A soft lithium pack for a drone needs a hard cover that students can handle. The cover stays on the pack and is changed with it.

- Pack: 204 × 158 × 87 mm, standing on a 2 mm pad on a tray. A 196 × 56 mm strip of 3 mm foam lies along the middle of its top, glued to pack and cover.
- Tray: upright tabs, 165 mm apart inside and 10 mm high, hold the cover's long sides.
- Two 20 mm straps go over the top and down the short ends, 20 mm either side of the middle. Their slots in the tray start 105 mm from its centre.
- Two 10 mm leads leave through a long side, at x = −68 and +54 mm, 72 mm below the top. They wear grommets with 14 mm necks for 1 mm sheet, and are fitted before the cover.
- The pack must breathe.
- Plugs are glued to the cover.
- 1,500 a year.

The cover must be thin, hard and well vented. I cut it by laser from 1 mm 5052 aluminium, which bends without cracking, and fold down four sides. At this volume that avoids a large mould, and the vents cost only cutting time.

Outside it measures 210 × 164 × 90 mm. The pack has 2 mm of air on each side, and the cover drops between the tabs with 0.5 mm at each. It ends about 4 mm above the tray, so the straps press on foam and pack, not on the cover's edge.

The leads are already fitted, so their openings are slots, 14 mm wide and open at the lower edge; the cover slides down into the grommets. Slots 4 mm wide in the top and both long sides let air through. The corners stay open and need no welding. Cut edges are broken 0.3 mm to spare hands and straps.

The cover is open below, and the pack's soft underside lies 1 mm below the cover's edge. With the cover alone, students would handle that face bare, and set the pack down on it, whenever it is off its tray. So I ask the pack's designer for a hard sheet underneath: 1 mm glass-epoxy, 204 × 158 mm, its edges smoothed, glued to the pack. No pack goes to students without it. The sheet lifts pack and cover by 1 mm, and the tabs still hold the lowest 6 mm of the cover.

The part in CadQuery (millimetres):

```python
"""Battery case. A folded cover; its top face is z = 0."""

import cadquery as cq

EDGE_BREAK = 0.3  # brushed onto the cut edges
GROMMET_D = 14
CASE, CASE_T, CASE_CORNER = (210, 164, 90), 1, 4
LEAD_EXITS, LEAD_EXIT_Z = (-68, 54), -72  # on the rear face, from the middle of its top edge

length, width, height = CASE


def vents(plane, rows, chevrons):
    """Cooling slots: rows (y, x of the outermost, count) of upright slots on both sides, and chevrons (y, angle) between them."""
    pattern = cq.Workplane(plane)
    for side in (1, -1):
        for y, x, count in rows:
            pattern = pattern.pushPoints([(side * (x - 9 * i), y) for i in range(count)]).slot2D(22, 4, 90)
        for y, angle in chevrons:
            pattern = pattern.pushPoints([(side * 28, y)]).slot2D(38, 4, -side * angle)
    return pattern


def case_top_vents():
    return vents("XY", [(y, 88, 3) for y in (-58, 58)], [(s * y, s * 30) for s in (1, -1) for y in (43, 53, 63)])


def case_face_vents():
    """In the front and rear faces; y is measured down from the case's top."""
    return (
        vents("XZ", [(-22, 94, 5), (-68, 96, 2)], [(y, 50) for y in (-24, -39, -54, -69)])
        .pushPoints([(0, -24)])
        .slot2D(22, 4, 90)
        .pushPoints([(0, -62)])
        .circle(2.5)
    )


def lead_slots():
    """In the rear face, open at its lower edge: the case slides down into the grommets on the pack's leads."""
    return (
        cq.Workplane("XZ")
        .pushPoints([(x, (LEAD_EXIT_Z - height) / 2) for x in LEAD_EXITS])
        .slot2D(LEAD_EXIT_Z + height + GROMMET_D, GROMMET_D, 90)
    )


def folded(plane, span, run):
    """A top with a wall folded down at either end of the span."""
    x = span / 2
    bend = 2 * CASE_T
    return (
        cq.Workplane(plane)
        .moveTo(-x, -height)
        .lineTo(-x, -bend)
        .tangentArcPoint((-x + bend, 0), relative=False)
        .lineTo(x - bend, 0)
        .tangentArcPoint((x, -bend), relative=False)
        .lineTo(x, -height)
        .lineTo(x - CASE_T, -height)
        .lineTo(x - CASE_T, -bend)
        .tangentArcPoint((x - bend, -CASE_T), relative=False)
        .lineTo(-x + bend, -CASE_T)
        .tangentArcPoint((-x + CASE_T, -bend), relative=False)
        .lineTo(-x + CASE_T, -height)
        .close()
        .extrude(run / 2 - 3 * CASE_T, both=True)
    )


case = folded("XZ", length, width).union(folded("YZ", width, length))
case = case.faces("<Z").edges().filter(lambda edge: edge.Length() < 2 * CASE_T).fillet(CASE_CORNER)
case = (
    case.cut(case_top_vents().extrude(-CASE_T))
    .cut(case_face_vents().extrude(width, both=True))
    .cut(lead_slots().extrude(width))
)

# the outlines of the sheet's broad faces, without the long lines where the bends begin and end
case = (
    case.faces()
    .filter(lambda face: face.Area() > length * CASE_T)
    .edges()
    .filter(lambda edge: edge.Length() < height or edge.Center().z < -height / 2)
    .chamfer(EDGE_BREAK)
)

result = case
```
